We need a housing for the spring-closed valve in a cattle drinking bowl, holding its seat, its guide and its outlet. Depths run from the front face of a brass tee. The tee offers an M18 × 1 thread 8.5 mm deep, then a 16 mm bore from 10.9 to 18.5 mm deep, where 6 bar water stands. A lock nut covers the first 9.2 mm in front of the face.

A stem with a 7.3 mm needle carries a soft washer, 11 mm across, that closes from behind at 18 mm deep. A 9.92 mm push cap slides in front, and its flange, 12 mm across flats, rests 25.8 mm ahead of the face and must land after 3 mm. The spring, 7 mm inside and 9.2 mm outside, is 25 mm long and ends on the cap 15 mm ahead of the face. About 10 L/min must leave gently downward, at least 20 mm above a rim that lies 28.5 mm below the axis. A socket must be able to turn the part with the cap fitted. Yearly need: 30,000.

Everything here is round about one axis, so the part is turned from brass CW617N bar, and only the outlet and spanner flats are milled. The seat is a raised ring, 7.5 mm inside and 8.5 mm outside, which bites the soft washer on a narrow land. An O-ring, 13 × 1.5 mm, sits in a 13.5 mm groove; in the 16 mm bore it is squeezed 17%.

The throat opens at 10 mm deep into a 10 mm bore. That step carries the spring, and the bore's front end guides the cap. In between, a 12.5 mm gallery breaks the jet. A slot 5 mm wide opens it downward over about 52 mm², so 10 L/min leaves at some 3 m/s. The slot starts 0.6 mm clear of the lock nut, and its lower edge is 20.5 mm above the rim.

The front face lies 22.8 mm ahead, to stop the cap after 3 mm. Its hexagon is 14 mm across flats, so the socket slips over the cap.

CAD program (OpenSCAD, mm):

```openscad
// Cartridge.

$fn = 96;

eps = 0.01;

PORT_THREAD = 18;
CART_REAR = -18;
CART_FRONT = 22.8;
CART_SHANK = 15.9;
CART_NOSE = 16;
CART_EDGE = 0.4;
CART_THREAD = [-7, 9.5];
CART_AF = 14;  // a hexagon for a socket spanner, which passes over the cap
CART_FLATS = 6;
CART_RING_Z = -13.5;
CART_ROOT = 13.5;
CART_GROOVE = 2;
SEAT_D = 8.5;
SEAT_H = 1.5;
THROAT_D = 7.5;
CHAMBER_D = 10;
CHAMBER_Z = -10;
GALLERY_D = 12.5;  // breaks the jet and leads the water round the spring
GALLERY_Z = [3, 15];
OUTLET_W = 5;  // a wide slot, which the water leaves at 3 m/s
OUTLET_Y = -3.5;

function reversed(points) = [for (i = [len(points) - 1 : -1 : 0]) points[i]];

// A half section (diameter, z), revolved about z.
module turned(points) {
    rotate_extrude()
        polygon([for (p = points) [p[0] / 2, p[1]]]);
}

CART_SEAT = [
    [SEAT_D, CART_REAR],
    [CART_SHANK - 2 * CART_EDGE, CART_REAR + SEAT_H],
    [CART_SHANK, CART_REAR + SEAT_H + CART_EDGE]
];
CART_GLAND = [
    [CART_SHANK, CART_RING_Z - CART_GROOVE / 2],
    [CART_ROOT, CART_RING_Z - CART_GROOVE / 2],
    [CART_ROOT, CART_RING_Z + CART_GROOVE / 2],
    [CART_SHANK, CART_RING_Z + CART_GROOVE / 2]
];
CART_TAIL = [
    [CART_SHANK, CART_THREAD[0] - 0.5],
    [PORT_THREAD, CART_THREAD[0] + 0.5]
];
CART_HEAD = [
    [PORT_THREAD, CART_THREAD[1] - 1],
    [CART_NOSE, CART_THREAD[1]],
    [CART_NOSE, CART_FRONT - CART_EDGE],
    [CART_NOSE - 2 * CART_EDGE, CART_FRONT]
];
CART_INSIDE = [
    [THROAT_D, CART_REAR],
    [THROAT_D, CHAMBER_Z],
    [CHAMBER_D, CHAMBER_Z],
    [CHAMBER_D, GALLERY_Z[0]],
    [GALLERY_D, GALLERY_Z[0]],
    [GALLERY_D, GALLERY_Z[1]],
    [CHAMBER_D, GALLERY_Z[1]],
    [CHAMBER_D, CART_FRONT - CART_EDGE],
    [CHAMBER_D + 2 * CART_EDGE, CART_FRONT]
];
OUTLET_Z = GALLERY_Z[1] - 0.2 - OUTLET_W / 2;

module hexagon() {
    rotate(30)
        circle(d = CART_AF / cos(30), $fn = 6);
}

module flats() {
    translate([0, 0, CART_FRONT - CART_FLATS])
        linear_extrude(CART_FLATS + eps)
            difference() {
                circle(CART_NOSE);
                hexagon();
            }
}

module outlet() {
    translate([0, OUTLET_Y - CART_NOSE / 2, OUTLET_Z])
        cube([CART_NOSE, CART_NOSE, OUTLET_W], center = true);
}

module cartridge() {
    difference() {
        turned(concat(CART_SEAT, CART_GLAND, CART_TAIL, CART_HEAD, reversed(CART_INSIDE)));
        flats();
        outlet();
    }
}

cartridge();
```
